Outer skin for the right flank of a delivery robot's body, removable for service. Datum: robot centre at the floor, x right, y rearward.

- Outer face x 210, from the sill's top at z 285 to the cap's edge at z 922.
- The sill has slots 2.4 × 31 at x 205, y ±100. The cap is fitted afterwards.
- Front: the upper door's edge is at y −177. Its drive strap passes at x 196 to 198, between z 335 and 695. Behind the panel the strap runs back to y 12, and its screw heads reach x 202. Close the gap round it outward of x 195. The fascia's edge, at x 194.5, can back the panel, but not from z 541 to 908, where it is only a strip 11 × 3 beside another slot.
- Rear: the next panel begins at y 176.5. It too is fitted afterwards.
- The frame is aluminium. It offers M4 threads at x 188, y 170, z 400 and 870, for screws with 12 mm washers, and posts ending at x 199 at (y 20, z 475 and 725).
- 10 to 40 °C; people lean on it.
- 3,000 a year.

The trouble with this panel is its height. A 635 mm ABS moulding varies by about 0.2% in shrinkage, and at 40 °C it grows 0.13% more than aluminium: some 2.1 mm in all. So it stands on the sill and is free upward, with a 2.4 seam under the cap.

Two tongues drop 7 into the sill's slots. Long tongues at top and rear lie behind the neighbouring covers and close the seams. Two lugs with open forks go under the washers. The lower fork is 5.6 wide; the upper is 8.4, which leaves its screw about 2.1 each way at 585 above the sill. The screws are only run down snug.

The wall is 3 thick, with five level ribs behind y 23. A front return, 3 thick, closes the gap to the door. It is notched from z 331 to 700 for the strap.

The front half needs steel. Along the notch, 369 high, nothing on the robot backs the wall, and the strap runs 1.5 inside the return's edge. In ABS alone, a push of 100 N there would bend it some 10 mm, even reckoned as a beam with clamped ends (I 1,140 mm⁴, E 2,200 MPa), so a leaning guest could jam the door. A steel sheet 2 thick therefore lies behind the wall from y −171 to 21 and z 290 to 912, with a steel bar 80 × 5 up the front of its inner face, held by two rows of spot welds 50 apart. The sheet's rear edge is folded in and stops 0.4 short of the frame's posts, so a guest who leans there pushes on the frame.

Four 3 mm thread-forming screws with 9 mm washers hold the steel to bosses on the wall, above and below the strap's path. The two at z 318 fix it. The two at z 900 stand in slots and are only run down snug: over those 582 mm the ABS moves some 2.0 against steel, and the slots leave 2.2 each way.

The fascia backs the return only below z 331 and above 908. Reckoned on the 80 mm under the bar alone, on plain supports 582 apart, 100 N bends the steel 0.9 mm (I 2,290 mm⁴, E 210,000 MPa). With 0.3 of play at the fascia and 0.1 of give in the wall between screws and return, that takes 1.3 of the 1.5. The sheet clears the strap's screw heads by 3, and the bar clears the strap by 2. Together they add 3.9 kg. The steel is a piece of its own, asked of the frame's designer, and the panel isn't to be fitted without it. Its fold lies at y 19 to 21 and reaches in to x 199.4. At y −163 and −99 it has holes of 6.8 at z 318, and upright slots 6.8 × 10.8 at z 900. The model is the moulding alone, with the four bosses.

The model, in FreeCAD:

```python
"""Right side panel."""

from math import radians, tan

import FreeCAD as App
import Part
from FreeCAD import Vector

WIDTH = 420
DEPTH = 490
CORNER = 70
HX, HY = WIDTH / 2, DEPTH / 2
JAMB = HY - CORNER  # the flat sides end here, and the doors begin
WALL = 3
DRAFT = tan(radians(0.7))
WAIST_Z = 285
CAP_Z = 922
SHEET = 2
FRAME_X, FRAME_Y = 165, 170
FRAME_OUT = FRAME_X + SHEET
HEAD_Z = 933
HEAD_TOP = HEAD_Z + SHEET
PANEL_LUG_X, PANEL_LUG_ZS, PANEL_TAB_YS = 188, (400, 870), (-100, 100)
PANEL_FORKS = (5.6, 8.4)
PANEL_SEAM = 2.4
BOSS_D, PILOT = 6.2, 2.4  # for 3 mm thread-forming screws
STIFFENER_T, STIFFENER_REAR = 7, 21  # the steel behind the wall's front half: sheet and bar together, and its rear edge
STIFFENER_SCREWS = [(y, z) for y in (-163, -99) for z in (318, 900)]
CARRIAGE_H = 13
CARRIAGE_X = FRAME_OUT + CARRIAGE_H
SPACER_T = 16
YOKE_H = 60
SLOT_W = 5
SLOT_Z = 331
DOORS = {
    "upper": dict(z=665, leg_x=CARRIAGE_X + SPACER_T),
}
OUTER_SLOT_X = DOORS["upper"]["leg_x"] + SHEET / 2
X_DIR = Vector(1, 0, 0)


def rect(y0, y1, z0, z1, x):
    return Part.makePolygon([
        Vector(x, y0, z0),
        Vector(x, y1, z0),
        Vector(x, y1, z1),
        Vector(x, y0, z1),
        Vector(x, y0, z0),
    ])


def pad(y0, y1, z0, z1, x0, x1):
    return Part.makeBox(x1 - x0, y1 - y0, z1 - z0, Vector(x0, y0, z0))


def rib(y0, y1, z0, z1, root, tip):
    d = DRAFT * abs(tip - root)
    sections = [rect(y0, y1, z0, z1, root), rect(y0 + d, y1 - d, z0 + d, z1 - d, tip)]
    return Part.makeLoft(sections, True, True)


def bosses(body, spots, root, tip, depth):
    """Drafted round posts with pilot holes."""
    height = root - tip
    posts, pilots = [], []
    for y, z in spots:
        end = Vector(tip, y, z)
        posts.append(Part.makeCone(BOSS_D / 2, BOSS_D / 2 + DRAFT * height, height, end, X_DIR))
        pilots.append(Part.makeCylinder(PILOT / 2, depth, end, X_DIR))
    return body.fuse(posts).cut(pilots)


TONGUE_X = (HX - 6, HX - 4)  # tongues lie behind the neighbouring cover


def make_right_side_panel():
    low, high, inner = WAIST_Z, CAP_Z - PANEL_SEAM, HX - WALL
    panel = pad(-JAMB + 1, JAMB + 1, low, high, inner, HX)
    panel = panel.fuse(rib(-JAMB, -JAMB + WALL, low, high, HX, OUTER_SLOT_X - SLOT_W / 2 + 0.3))
    panel = panel.cut(rib(-JAMB - 1, -JAMB + WALL + 1, SLOT_Z, DOORS["upper"]["z"] + YOKE_H / 2 + 5, OUTER_SLOT_X - SLOT_W, OUTER_SLOT_X + SLOT_W / 2))

    # Tongues, ribs and screw lugs
    parts = []
    for y in PANEL_TAB_YS:
        parts.append(pad(y - 15, y + 15, low, low + WALL, TONGUE_X[0], inner))
        parts.append(pad(y - 15, y + 15, low - 7, low + WALL, *TONGUE_X))
    parts.append(pad(-160, 160, high - 2.5, high, TONGUE_X[0], inner))
    parts.append(pad(-160, 160, high - 2.5, HEAD_TOP + 1, *TONGUE_X))
    parts.append(pad(JAMB - 1.5, JAMB + 1, low + 15, high - 15, TONGUE_X[0], inner))
    parts.append(pad(JAMB - 1.5, JAMB + 7, low + 15, high - 15, *TONGUE_X))
    for z in range(350, 900, 125):
        parts.append(rib(STIFFENER_REAR + 2, 160, z - 0.9, z + 0.9, inner + 0.5, inner - 3))
    panel = panel.fuse(parts)

    # The stiffener's bosses end 0.5 below its bar's face, so that the washers clamp the steel
    panel = bosses(panel, STIFFENER_SCREWS, inner + 0.5, inner - STIFFENER_T + 0.5, 7.5)
    for z, fork in zip(PANEL_LUG_ZS, PANEL_FORKS):
        panel = panel.fuse(rib(FRAME_Y - 0.15, FRAME_Y + 2.45, z - 10, z + 10, inner + 0.5, PANEL_LUG_X - 6))
        panel = panel.cut(rib(FRAME_Y - 1, FRAME_Y + 3, z - fork / 2, z + fork / 2, PANEL_LUG_X - 7, PANEL_LUG_X + 2.3))
    return panel.removeSplitter()


result = make_right_side_panel()
Part.show(result)
```
